- Cools a motor that loses about 1.1 kW: draws air in through a grille behind it and sends it outward, where a cowl turns it forward along the frame.
- Datum: a shoulder on the shaft, 30 mm across; plus is toward the grille.
- Shaft from the datum on: 25 mm across, with a flat 11 mm from the axis. A circlip groove, 1.3 wide, starts at 24.
- The motor's end shield lies at -3. The cowl leaves a room 185 mm across as far as 40, and the grille is at 57.
- 2,860 rpm. The motor may be wired to run backward at first.
- Must not rattle or creep on the shaft.
- Shed air at up to 40 °C, damp and dusty. 5,000 a year.

Since the motor may turn either way, the nine blades are straight and radial, and blow equally well in both directions.

I mould it in polypropylene with 30% glass, which keeps its shape when warm and doesn't rust. A disc 156 mm across carries the blades, which are 2.4 mm thick at the root, with 0.6° of draft. They stand up to 40 mm high, and slope down toward the hub to leave an open eye for the air. There are 17 mm to the grille. The disc rises in a cone to the hub, which stiffens it.

The hub is 24 long, so the circlip sits right behind it. Its bore is D-shaped and 0.1 mm tight on the shaft, against rattle; the flat takes the torque. Moulding draft would spoil that fit, so the bore is broached.

The part in OpenSCAD (millimetres):

```openscad
// Fan.

$fn = 96;

FAN_R = 78;
FAN_H = 40;
FAN_HUB_L = 24;
FAN_SEAT = 25;
FAN_FLAT = 11;
FAN_TIGHT = 0.1;
BLADES = 9;

round_fn = 192;
eps = 0.01;


// s: stock for the broach.
module fan_bore(s = 0) {
    r = (FAN_SEAT - FAN_TIGHT) / 2 - s;
    flat = FAN_FLAT - FAN_TIGHT / 2 - s;
    intersection() {
        circle(r);
        translate([-r - 1, -r - 1])
            square([r + 1 + flat, 2 * r + 2]);
    }
}

module blade() {
    size = [FAN_R - 14, 2.4];
    draft = FAN_H * tan(0.6);
    translate([(FAN_R + 12) / 2, 0, 0])
        linear_extrude(FAN_H, scale = [1 - 2 * draft / size[0], 1 - 2 * draft / size[1]])
            square(size, center = true);
}

module blades() {
    intersection() {
        for (i = [0 : BLADES - 1])
            rotate([0, 0, i * 360 / BLADES])
                blade();
        rotate_extrude($fn = round_fn)
            polygon([[14, 13], [FAN_R, 1], [FAN_R, FAN_H], [45, FAN_H], [14, FAN_HUB_L - 3]]);
    }
}

// The hub and its disc, with the inner corners between them rounded.
module hub() {
    rotate_extrude($fn = round_fn)
        intersection() {
            offset(r = -1, $fn = 48)
                offset(delta = 1)
                    polygon([
                        [-5, 0], [15.2, 0], [15.4, 11.5], [FAN_R - 3, 0], [FAN_R, 0],
                        [FAN_R, 2], [15.5, 14], [15.3, FAN_HUB_L], [-5, FAN_HUB_L]
                    ]);
            translate([0, -1])
                square([FAN_R + 1, FAN_HUB_L + 2]);
        }
}

module fan_body() {
    blades();
    hub();
}


difference() {
    fan_body();
    translate([0, 0, -eps])
        linear_extrude(FAN_HUB_L + 1 + eps)
            fan_bore();
}
```
